This part joins a gearmotor to the gear case that it drives, side by side, and closes the top of the worm's bore.

Datum: the worm's axis at the case's flat top face. The bore is 30 mm H7. The outer ring of the worm's upper bearing lies 5 mm down in it and must be held there against 1.75 kN upward. Four M4 threads stand round the bore, 30 mm apart across the line to the motor's axis and 28 mm along it. The worm's 10 mm shaft passes up through a lip seal, 10 x 22 x 7, which keeps the grease in.

The motor hangs beside the case with its axis 45 mm from the worm's, to within 0.05 mm, since spur gears join them. It has a 25 mm boss 2.5 mm high, a 10 mm shaft and four M4 threads on a 32 mm circle, and reacts with 6 N m. The gears turn 6 mm above the case's face. A wall stands 25 mm from both axes. Twenty a year.

The gears leave 6 mm over the case, so the plate is 5 mm thick and all eight screws are countersunk flush. That keeps 1 mm under the teeth.

Below, a 5 mm spigot enters the worm's bore. It centres the plate and holds the bearing's outer ring down; its end is relieved to 23 mm so that it can't rub the inner ring. Plate and spigot together are 10 mm deep, enough to bury the 7 mm seal, pressed in from above against a shoulder with an 18 mm hole.

The 45 mm between the axes matters most, as it sets the gears' mesh. I mill the part from 6061 and cut the spigot and the motor's 25 mm pilot in one set-up, from the same side, so that no re-clamping error comes between them. The seal's bore and the countersinks follow from the other side. The outline is a plain 42 x 91 mm rectangle with 6 mm corners.

The model, in CadQuery:

```python
"""Motor plate. Lies on the gear case. Its spigot enters the worm's bore and holds the upper bearing down; the worm's seal is pressed in from above.
The worm's axis stands at x = -50, y = -70.5, and the motor's 45 mm further toward -y; z = 0 is the case's top face, with z up."""

import cadquery as cq

CLEAR = {3: 3.4, 4: 4.5, 5: 5.5, 6: 6.6, 8: 9.0}  # ISO 273, medium
SLIP = 0.04
LEAD_IN = 0.5
BEARINGS = {"6004": (20, 42, 12), "7200": (10, 30, 9), "6901": (12, 24, 6), "727": (7, 22, 7)}  # ISO 15
SEAL_W = 7
CHEEK_IN = 31
CHEEK_T = 10
CHEEK_OUT = CHEEK_IN + CHEEK_T
HOUSING_T = 1.5
CASE_Y = -CHEEK_OUT - HOUSING_T
CASE_H = 96
BOOM_WORM = dict(module=2, teeth=40, starts=2, centres=50, face=18, length=36)  # 20:1, lead angle 11.3 degrees; the motor's brake holds it
WORM_Y = CASE_Y - 28
SPUR_MODULE = 1.5
SPUR_TEETH = 30
SPUR_CENTRES = SPUR_MODULE * SPUR_TEETH
SHIM_T = 0.5
SHIM_BORE = 22
SUNK_HEAD = 9
WORM_SEATS = (SHIM_T + BEARINGS["7200"][2] - CASE_H / 2, 34)
PLATE_SPIGOT, WORM_SEAL, SEAL_SHOULDER = CASE_H / 2 - WORM_SEATS[1] - BEARINGS["7200"][2], 22, 18
PLATE_T = 5
PLATE_PITCH = (30, 28)
MOTOR_PCD = 32
MOTOR_BOSS = 25

WORM_X = -BOOM_WORM["centres"]
MOTOR_Y = WORM_Y - SPUR_CENTRES

worm_top = cq.Workplane("XY", origin=(WORM_X, WORM_Y, PLATE_T))
worm_foot = cq.Workplane("XY", origin=(WORM_X, WORM_Y, -PLATE_SPIGOT))
motor_top = cq.Workplane("XY", origin=(WORM_X, MOTOR_Y, PLATE_T))
motor_foot = cq.Workplane("XY", origin=(WORM_X, MOTOR_Y, 0))

plate = (
    cq.Workplane("XY", origin=(WORM_X, WORM_Y - SPUR_CENTRES / 2, 0))
    .rect(42, SPUR_CENTRES + 46)
    .extrude(PLATE_T)
    .edges("|Z")
    .fillet(6)
)

# spigot
plate = (
    plate.copyWorkplane(worm_foot)
    .circle((BEARINGS["7200"][1] - SLIP) / 2)
    .extrude(PLATE_SPIGOT)
    .copyWorkplane(worm_foot)
    .circle((SHIM_BORE + 1) / 2)
    .cutBlind(1)  # clear of the inner ring
)

# worm's seal
plate = (
    plate.copyWorkplane(worm_top)
    .circle(WORM_SEAL / 2)
    .cutBlind(-(SEAL_W + 0.3))
    .copyWorkplane(worm_top)
    .circle(SEAL_SHOULDER / 2)
    .cutBlind(-(PLATE_T + PLATE_SPIGOT))
    .edges(cq.selectors.NearestToPointSelector((WORM_X, WORM_Y, PLATE_T)))
    .chamfer(LEAD_IN)
)

# motor's boss and shaft
plate = (
    plate.copyWorkplane(motor_foot)
    .circle(MOTOR_BOSS / 2)
    .cutBlind(2.8)
    .copyWorkplane(motor_foot)
    .circle(12 / 2)
    .cutBlind(PLATE_T)
    .edges(cq.selectors.NearestToPointSelector((WORM_X, MOTOR_Y, 0)))
    .chamfer(0.3)
)

# screws of the plate and of the motor
plate = (
    plate.copyWorkplane(worm_top)
    .rarray(*PLATE_PITCH, 2, 2)
    .cskHole(CLEAR[4], SUNK_HEAD, 90)
    .copyWorkplane(motor_top)
    .polarArray(MOTOR_PCD / 2, 45, 360, 4)
    .cskHole(CLEAR[4], SUNK_HEAD, 90)
)

result = plate
```
